The lid closes a small motor gearbox inside a toy's boot. Datum: the front wheel's axis at the joint with the case. Places are (back, up), levels outward, in mm.

The case holds five 2 mm steel pins that end at level 15.2. Their places, and the levels where their gears end:
- Wheels: (0, 0) and (34, 0), 6.9
- Idler: (17, 5.9), 6.7
- Second gear: (20.3, 17.5), 10.2
- First gear: (23.6, 29.0), 13.5

Tyres are 26 across, the other gears 19.7.

The motor's front face is at 8.5, with a 6.15 boss at (26.9, 40.5). Its can is 20 by 15, the short way along the line from the first gear's pin. Its 6.1 pinion, levels 10.3 to 13.5, must mesh with the first gear and pass through the lid's seat on assembly.

The case has posts 4.4 across, 0.8 high and cored 1.75, at (4.8, 19), (36.2, 18.6) and (40, 30). The boot leaves 17.5 over the gears. Its sole closes the box's bottom round the tyres; the sole's floor lies about 9 below the wheels' axes and slopes up at the edge. Keep lint out and grease in. Two per toy, 120,000 a year.

Two mouldings never shrink quite alike, and five pins that had to fit tightly in both would not go together. So the lid only backs the pins, in blind seats of 2.15 mm with 0.15 mm of room.

The first mesh is the fastest and needs the truest spacing. The lid therefore takes the motor's boss in a 6.2 mm seat right beside the first gear's pin. That pin can stray less than 0.1 mm from its place in the lid.

The lid is ABS with a 1.2 mm wall, shaped closely round the gears, and its outermost bosses reach 16.3 mm. Inside, a boss ends 0.2 mm short of each gear and limits its end float. The bosses of idler and second gear are only 3.9 mm across, because neighbouring teeth pass close by.

Three ears drop over the case's posts, which centre the lid before the 2.2 mm screws go in. The bottom edge stays open for the wheels.

In the motor's seat the pinion has only 0.05 mm of room all round, too little to run in. Its own room beyond is therefore wider than the seat, and the mould can core it only from outside. That leaves a 7.6 mm hole in the roof over the fastest mesh, where lint would get in and grease out. A 12 mm disc of self-adhesive polyester film, 0.1 mm thick, closes it. It is stuck on the outside of the clean lid before any grease goes in, and grips a rim 2.2 mm wide. The roof is flat there, and at level 15.2 the film stays below the outermost bosses and 1.6 mm clear of the pinion. The disc is a bought piece, so the model below shows the bare moulding.

The part in FreeCAD (millimetres):

```python
"""Gearbox lid. Pilots on the case's posts, and shuts the pins in. It takes the motor's nose beside the first gear's pin, so one moulding sets that mesh. X runs outward, Y back and Z up; the brief's datum lies at (1, -21, 13)."""

import math
import FreeCAD as App
import Part
from FreeCAD import Vector

DRAFT = 1
PIN_DRAFT = 0.6
SHUT_OFF = 3  # at openings where the core shuts on the cavity
PLAY = 0.2  # between moulded pieces that move
EASY = 0.15  # room of the pins in their seats
SNUG = 0.05  # between pieces that only locate each other
LEAD_IN = 0.4
FAR = 60  # reaches past any wall

SCREW_D, SCREW_POST, SCREW_WELL, SCREW_SEAT = 2.2, 4.4, 4.6, 1.2
SPIGOT = 0.8  # a post's tip enters the other half's boss so far
MODULE = 0.5
PINION, WHEEL, IDLER, FINAL = 10, 38, 38, 34
TYRE_D = 26
TYRE_WIDE = 7
WHEELBASE = 34
DRIVE_Y = -4
TRAIN_LEAN = 16
GEAR_FACE, PINION_FACE, GEAR_HUB, AXLE = 2.5, 3.8, 3.8, 2
STAGE = MODULE * (PINION + WHEEL) / 2
AXLES = [(DRIVE_Y + way * WHEELBASE / 2, TYRE_D / 2) for way in (-1, 1)]
IDLER_Z = TYRE_D / 2 + math.sqrt((MODULE * (IDLER + FINAL) / 2) ** 2 - (WHEELBASE / 2) ** 2)
IDLER_AT, SECOND_AT, FIRST_AT, MOTOR_AT = [(DRIVE_Y + k * STAGE * math.sin(math.radians(TRAIN_LEAN)), IDLER_Z + k * STAGE * math.cos(math.radians(TRAIN_LEAN))) for k in range(4)]
SECOND_X, FIRST_X, MOTOR_X = 4.6, 7.9, 9.5
MOTOR = (20, 15)
MOTOR_NOSE = 6.15
BOX_WALL, BOX_SEAM, BOX_FLOOR, BOX_ROOF, BOX_BOTTOM = 1.2, 1, -4.5, 14.9, 4.6
BOX_ROUND, BOX_NOTCH = BOX_WALL / 2, 0.8  # radii of inside corners and between the gears' rooms
PIN_SEAT = AXLE + EASY  # the lid only backs the pins, which the case holds
BOX_SCREWS = [(-16.2, 32), (15.2, 31.6), (19, 43)]


def tan(degrees):
    return math.tan(math.radians(degrees))


def polar(centre, radius, degrees):
    return centre[0] + radius * math.cos(math.radians(degrees)), centre[1] + radius * math.sin(math.radians(degrees))


def oblong(x0, x1, y0, y1, radius=0):
    return [(x0, y0, radius), (x1, y0, radius), (x1, y1, radius), (x0, y1, radius)]


def outline(points, level, grow=0):
    """A flat wire across X, from its corners as (y, z) or (y, z, radius), grown all round."""
    turn = math.copysign(1, sum(a[0] * b[1] - a[1] * b[0] for a, b in zip(points, [*points[1:], points[0]])))
    flat, edges, ends = [Vector(p[0], p[1], 0) for p in points], [], []
    for k, p in enumerate(flat):
        a, b = (p - flat[k - 1]).normalize(), (flat[(k + 1) % len(flat)] - p).normalize()
        mitre = Vector(a.y + b.y, -a.x - b.x, 0) * (turn / (1 + a.dot(b)))
        bend, corner = math.copysign(1, a.cross(b).z * turn), p + mitre * grow
        radius = points[k][2] + bend * grow if points[k][2:] and points[k][2] else 0
        leg = radius * math.tan(math.acos(a.dot(b)) / 2)
        crown = corner - mitre * (bend * radius * (1 - 1 / mitre.Length))
        ends.append([Vector(level, q.x, q.y) for q in (corner - a * leg, crown, corner + b * leg)])
    for before, (first, crown, last) in zip([ends[-1], *ends], ends):
        edges.append(Part.LineSegment(before[2], first).toShape())
        if (last - first).Length > 1e-6:
            edges.append(Part.Arc(first, crown, last).toShape())
    return Part.Wire(edges)


def prism(points, root, tip, draft=DRAFT, grow=0):
    """An outline at the tip, drawn along X and widening toward the root."""
    return Part.makeLoft([outline(points, root, grow + abs(tip - root) * tan(draft)), outline(points, tip, grow)], True, True)


def rib(points, root, tip):
    return prism(points, root, tip, PIN_DRAFT)


def peg(at, d, root, tip, draft=PIN_DRAFT):
    """A round pin along X, d across at its tip and thicker toward its root."""
    length = abs(tip - root)
    return Part.makeCone(d / 2 + length * tan(draft), d / 2, length, Vector(root, *at), Vector(math.copysign(1, tip - root), 0, 0))


def bore(at, d, start, end):
    return Part.makeCylinder(d / 2, end - start, Vector(start, *at), Vector(1, 0, 0))


def turned(at, profile):
    """A solid of revolution from (level, radius) points, closed along the axis."""
    points = [(profile[0][0], 0), *profile, (profile[-1][0], 0), (profile[0][0], 0)]
    section = Part.Face(Part.makePolygon([Vector(level, *polar(at, r, 250)) for level, r in points]))
    return section.revolve(Vector(0, *at), Vector(1, 0, 0), 360)


def countersink(at, d, mouth, size=LEAD_IN):
    """The chamfer at the mouth of a hole that runs in along X."""
    return turned(at, [(mouth - 1 / 2, d / 2 + size), (mouth, d / 2 + size), (mouth + size + d / 4, d / 4)])


def clean(shape):
    """With the faces and edges that continue each other merged, cones too."""
    merger = Part.ShapeUpgrade.UnifySameDomain(shape, True, True, True)
    merger.build()
    solids = merger.shape().Solids
    return solids[0] if len(solids) == 1 else Part.makeCompound(solids)


def join(first, *others):
    return clean(first.fuse(list(others)))


def carve(first, *others):
    return clean(first.cut(list(others)))


def rounded(shape, radius, edges):
    return shape.makeFillet(radius, edges).Solids[0]


def middle(edge):
    return edge.valueAt(edge.getParameterByLength(edge.Length / 2))


def creases(shape, way, least=30):
    """The edges where a shape's faces turn by more than an angle: its ridges (way 1), or its inside corners (way -1)."""
    found = []
    for edge in shape.Edges:
        if edge.Degenerated:
            continue
        point = middle(edge)
        faces = shape.ancestorsOfType(edge, Part.Face)
        first, second = [f.normalAt(*f.Surface.parameter(point)) for f in (faces[0], faces[-1])]
        if first.getAngle(second) > math.radians(least):
            # this step leaves the solid at a ridge, and enters it at an inside corner
            step = (first - second).normalize() * 0.02
            if shape.isInside(point + step, 1e-7, False) == (way < 0):
                found.append(edge)
    return found


def blended(shape, radius):
    """With its inside corners rounded."""
    return rounded(shape, radius, creases(shape, -1, 10))


def capped(shape, radius):
    """With the edges of its last face along X rounded."""
    return rounded(shape, radius, max(shape.Faces, key=lambda f: f.CenterOfMass.x).Edges)


def rooted(room, radius, *standing):
    """The room that bosses and ribs leave, with the corners at their roots rounded."""
    left = carve(room, *standing)
    return rounded(left, radius, [edge for edge in creases(left, 1, 25) if any(part.distToShape(Part.Vertex(middle(edge)))[0] < 0.001 for part in standing)])


SEAT_LEVEL = BOX_SEAM + SPIGOT + SCREW_SEAT


def well(at, room=SNUG):
    """The well for a screw's head, open outward, with the socket for the other half's post."""
    r, hole = SCREW_POST / 2 + room, SCREW_D / 2 + 0.15
    return turned(at, [(BOX_SEAM - 1, r + 0.03), (BOX_SEAM + SPIGOT, r), (BOX_SEAM + SPIGOT, hole), (SEAT_LEVEL, hole), (SEAT_LEVEL, SCREW_WELL / 2),
                       (SEAT_LEVEL + FAR / 2, SCREW_WELL / 2 + FAR / 2 * tan(PIN_DRAFT))])


WHEEL_HUB = (BOX_FLOOR + 0.5, TYRE_WIDE / 2 + 4.4)
MOTOR_PLACE = App.Placement(Vector(0, *MOTOR_AT), App.Rotation(Vector(1, 0, 0), -TRAIN_LEAN))


def motor_bay(wall, root, tip):
    long, flat = MOTOR[0] / 2 + PLAY / 2, MOTOR[1] / 2 + PLAY / 2
    return prism(oblong(-long, long, -flat, flat, 4), root, tip, 0.5, BOX_WALL - wall).transformed(MOTOR_PLACE.toMatrix())


def gearbox_body(wall=0):
    """Its bottom is open, and the sole closes it."""
    root, tip = BOX_SEAM - 1, BOX_ROOF + BOX_WALL - wall
    grow = BOX_WALL - wall - abs(tip - BOX_SEAM) * tan(PIN_DRAFT)
    rooms = [(at, TYRE_D / 2 + 0.7) for at in AXLES] + [(at, MODULE * (WHEEL / 2 + 1) + 0.55) for at in (IDLER_AT, SECOND_AT, FIRST_AT)]
    bay = motor_bay(wall, root, tip)
    skirt = prism(oblong(AXLES[0][0], AXLES[1][0], -5, TYRE_D / 2), root, tip)
    notch, edge = BOX_NOTCH + wall, BOX_ROUND + BOX_WALL - wall
    train = blended(join(*(peg(at, 2 * (r + grow), root, tip) for at, r in rooms), skirt, bay), notch)
    return capped(train, edge)


def gearbox_trim():
    """The lid's lower edge is bevelled to clear the sole's."""
    edge = [(-2, 0), (12.5, 0), (13.6, 1.8), (25, 1.8), (25, 100), (-2, 100), (-2, 0)]
    side = Part.makePolygon([Vector(BOX_SEAM + x, -FAR, BOX_BOTTOM + up + x * tan(SHUT_OFF)) for x, up in edge])
    return Part.Face(side).extrude(Vector(0, 2 * FAR, 0))


def ear(at, toward, radius, flare=0.3):
    """A lug about a screw that reaches toward a point on the gearbox, as (y, z)."""
    angle = math.degrees(math.atan2(at[1] - toward[1], at[0] - toward[0]))
    tip = polar(at, radius, angle)
    return [polar(toward, radius + flare, angle - 90), (*polar(tip, radius, angle - 90), radius - 0.2), (*polar(tip, radius, angle + 90), radius - 0.2), polar(toward, radius + flare, angle + 90)]


def screw_ears(radius):
    return [ear(at, toward, radius, flare) for at, toward, flare in zip(BOX_SCREWS, (IDLER_AT, SECOND_AT, (8, 49)), (0.3, 13, 0.3))]


def gear_pins():
    """Each pin's place, and where its gear begins and ends."""
    cluster = PINION_FACE + GEAR_FACE + 0.25
    return [*((at, *WHEEL_HUB) for at in AXLES), (IDLER_AT, SECOND_X, SECOND_X + GEAR_FACE + 0.6), (SECOND_AT, SECOND_X, SECOND_X + cluster), (FIRST_AT, FIRST_X, FIRST_X + cluster)]


PIN_END = BOX_ROOF + 1.3


def pinion_room(grow=0):
    """Wider than the motor's seat, so it is cored from outside; a 12 mm disc of film, stuck on the roof, closes it."""
    return peg(MOTOR_AT, MOTOR_NOSE + 0.9 + grow, BOX_ROOF + 3, MOTOR_X + 1.7 - grow / 2, SHUT_OFF)


face, roof = MOTOR_X + SNUG, BOX_ROOF + 1
seat = [peg(MOTOR_AT, MOTOR_NOSE + 3.6, roof, face), rib(oblong(-12, 12, 0.2, 1.4), roof, face + 0.4).transformed(MOTOR_PLACE.toMatrix())]
bosses = [peg(at, GEAR_HUB + (0.1 if at in (IDLER_AT, SECOND_AT) else 0.4), roof, end + PLAY) for at, _, end in gear_pins()]  # slimmer where a cluster gear's teeth pass

lid = clean(gearbox_body().common(Part.makeBox(FAR - BOX_SEAM, 800, 800, Vector(BOX_SEAM, -400, -400))))
lid = join(lid, *(prism(points, BOX_SEAM, SEAT_LEVEL) for points in screw_ears(3.4)))
lid = clean(rounded(lid, BOX_ROUND, creases(lid, -1)))
lid = clean(lid.common(gearbox_trim()))

# bosses and ribs stay standing in the room
room = rooted(gearbox_body(BOX_WALL), BOX_WALL / 3, *seat)
lid = carve(lid, carve(room, *bosses[:-1]))
lid = clean(rounded(lid, BOX_WALL / 4, [edge for edge in creases(lid, -1, 60) if TYRE_D / 2 - GEAR_HUB <= middle(edge).z <= FIRST_AT[1]]))
lid = carve(lid, peg(FIRST_AT, MODULE * (WHEEL + 3), 0, BOX_ROOF).common(bore(MOTOR_AT, STAGE, 0, roof)))  # the first gear runs in through the motor's seat

lid = join(lid, bosses[-1], *(peg(at, GEAR_HUB, PIN_END - 0.5, PIN_END + 1.1, 10) for at, _, _ in gear_pins()))
lid = clean(rounded(lid, BOX_ROUND, [edge for edge in creases(lid, -1) if BOX_ROOF + BOX_WALL - SNUG <= middle(edge).x <= PIN_END]))

lid = carve(lid, bore(MOTOR_AT, MOTOR_NOSE + SNUG, 0, roof), countersink(MOTOR_AT, MOTOR_NOSE, face), pinion_room())
for at, _, end in gear_pins():
    lid = carve(lid, peg(at, PIN_SEAT, 0, PIN_END + SNUG), countersink(at, AXLE, end + PLAY))
for at in BOX_SCREWS:
    lid = carve(lid, well(at))

result = lid
Part.show(result)
```
